Four uprights carry the roof of a toy car's cab. Pupils glue them in place without clamps. Dimensions are from the car's centre plane and the deck's front edge.

- The deck's top and the roof's underside are flat, parallel wood, 33 mm apart.
- The uprights are centred 16 mm either side of the centre plane, at 68 and 116 mm from the front.
- The deck's sides are 22 mm from the centre plane. A motor between the rear pair reaches 10.05 mm from it.
- A battery holder ends 62.5 mm from the front.
- A palm on the roof puts 12.5 N on each upright.
- Dry indoor use; 200,000 a year.

Strength hardly matters here: 12.5 N on an 8 × 8 mm section is 0.2 MPa. What sizes the post is that it must stand by itself while the glue sets, and offer enough end face to glue.

An 8 mm square gives 64 mm² at each end and is about four times as tall as it is wide. It leaves 1.95 mm to the motor, 2 mm to the deck's edge and 1.5 mm to the battery holder. Being square, it can't be glued on turned the wrong way.

The post is pine, with the grain upright, crosscut to 33 mm from planed strip with eased edges. All four are cut against one stop, since unequal lengths would leave a gap under the roof. There is no tenon. That keeps it to one saw cut, at the price of end-grain joints that are weak against a sideways knock.

The model, in build123d:

```python
"""Post. The origin is the middle of its lower end, which stands on the deck; z points up, along the grain."""

from build123d import *

ARRIS = 0.3  # the long edges of the planed strips are eased
POST_W = 8
POST_H = 33
width = POST_W
thickness = POST_W
length = POST_H

with BuildPart() as wood:
    with BuildSketch():
        RectangleRounded(width, thickness, ARRIS)
    extrude(amount=length)

result = wood.part
```
